- Holds the electronics inside a sealed tube on a diving probe, and comes out with them for service.
- The tube's bore is 34 mm. Between its end caps there are 202 mm; the lower cap's flat inner face is the datum.
- Circuit board: 172 x 26 x 1.6 mm, with parts on one face only and two 3.2 mm holes on its centreline, 121.5 mm apart, the lower one 14 mm from its lower end.
- Battery: three lithium cells in line, 17 x 17 x 162 mm with the long edges rounded to 7.5 mm, 85 g. Nothing sharp may reach them.
- Two 3 mm cables come up through a 10 mm hole in the middle of the lower cap. Beside it the cap has two M3 threads, 10 mm deep and 22 mm apart, on a line 4 mm from the middle towards the battery. Battery and charging wires cross at the top.
- The tube stays dry. The probe gets knocks when it docks.
- Two are needed a year.

Board and battery are both long and narrow, so they stand back to back on one upright web, with the battery in the wider half of the tube. The web is 28 mm wide, 6.5 mm thick and 190 mm high. That leaves 12 mm above it for the crossing wires.

At two a year I print it in ASA, standing upright as it is used. The foot is a disc, 32.4 mm in diameter and 4 mm thick, which clears the bore by 0.8 mm all round. Two screws fix it to the lower cap, so the whole stack draws out with the cap, once the upper cap is off and the charging wires that lead to it are unplugged.

The board lies with its bare face on the web. Its two screw holes are blind, 5.5 mm deep, and leave 1 mm of web in front of the cells. They take 2.9 x 6.5 mm tapping screws, which reach 4.9 mm into the web. Fit none longer: the next length, 9.5 mm, would reach 7.9 mm and run into the cells. The flat face behind takes double-sided tape for the light battery. The tape must be thin, 0.2 mm at most: the bare battery clears the bore by only 0.4 mm, and 1 mm foam tape would jam it. Nor is the tape enough alone: with its edges so round, the battery meets the web on a strip only 2 mm wide, and a knock could shake it loose. So two bands of 0.06 mm polyester tape go round battery, web and board, with their ends lapped over the board. That still leaves over 0.1 mm to the bore.

A pointed notch, 9 mm wide, opens foot and web over the cap's hole. Both cables pass there, and its sloping top prints without support.

The model, in build123d:

```python
"""Sled. Carries the probe's board on one side and its battery on the other."""

from build123d import *

def facing(at, out, x_dir=None):
    """A place whose z axis points out of the work."""
    return Plane(at, x_dir=x_dir, z_dir=out).location


AFT = (-1, 0, 0)
UP = (0, 0, 1)
ON, UNDER = (Align.CENTER, Align.CENTER, Align.MIN), (Align.CENTER, Align.CENTER, Align.MAX)
SIDES = (-1, 1)  # starboard, port
CLEAR = {2: 2.4, 3: 3.4, 4: 4.5, 5: 5.5, 6: 6.6, 8: 9}  # clearance holes
CASE_BORE = 34
SLED_HEIGHT = 190
SLED_WEB = 6.5
SLED_SCREWS = [Pos(4, side * 11, 4) for side in SIDES]
PROBE_BOARD, PROBE_BOARD_HOLES = (172, 26, 1.6), (-72, 49.5)
PROBE_BOARD_AT = facing((-7, 0, SLED_HEIGHT - PROBE_BOARD[0] / 2), AFT, UP)


def holes(d, depth, *places):
    with Locations(*places):
        Cylinder(d / 2, depth, align=UNDER, mode=Mode.SUBTRACT)


def pierce(d, reach, *places):
    """Holes that go as far to both sides of their places."""
    with Locations(*places):
        Cylinder(d / 2, 2 * reach, mode=Mode.SUBTRACT)


with BuildPart() as part:
    Cylinder(CASE_BORE / 2 - 0.8, SLED_SCREWS[0].position.Z, align=ON)
    pierce(CLEAR[3], 6, *SLED_SCREWS)
    with Locations((PROBE_BOARD_AT.position.X + SLED_WEB / 2, 0, 0)):
        Box(SLED_WEB, 28, SLED_HEIGHT, align=ON)
    with BuildSketch(Plane.YZ.offset(-10)):  # way for the harness
        Polygon((-4.5, 0), (4.5, 0), (4.5, 11), (0, 16), (-4.5, 11), align=None)
    extrude(amount=15, mode=Mode.SUBTRACT)
    holes(2.3, SLED_WEB - 1, *[PROBE_BOARD_AT * Pos(x, 0) for x in PROBE_BOARD_HOLES])  # blind, for screws 2.9 x 6.5; longer ones can run into the cells

result = part.part
```
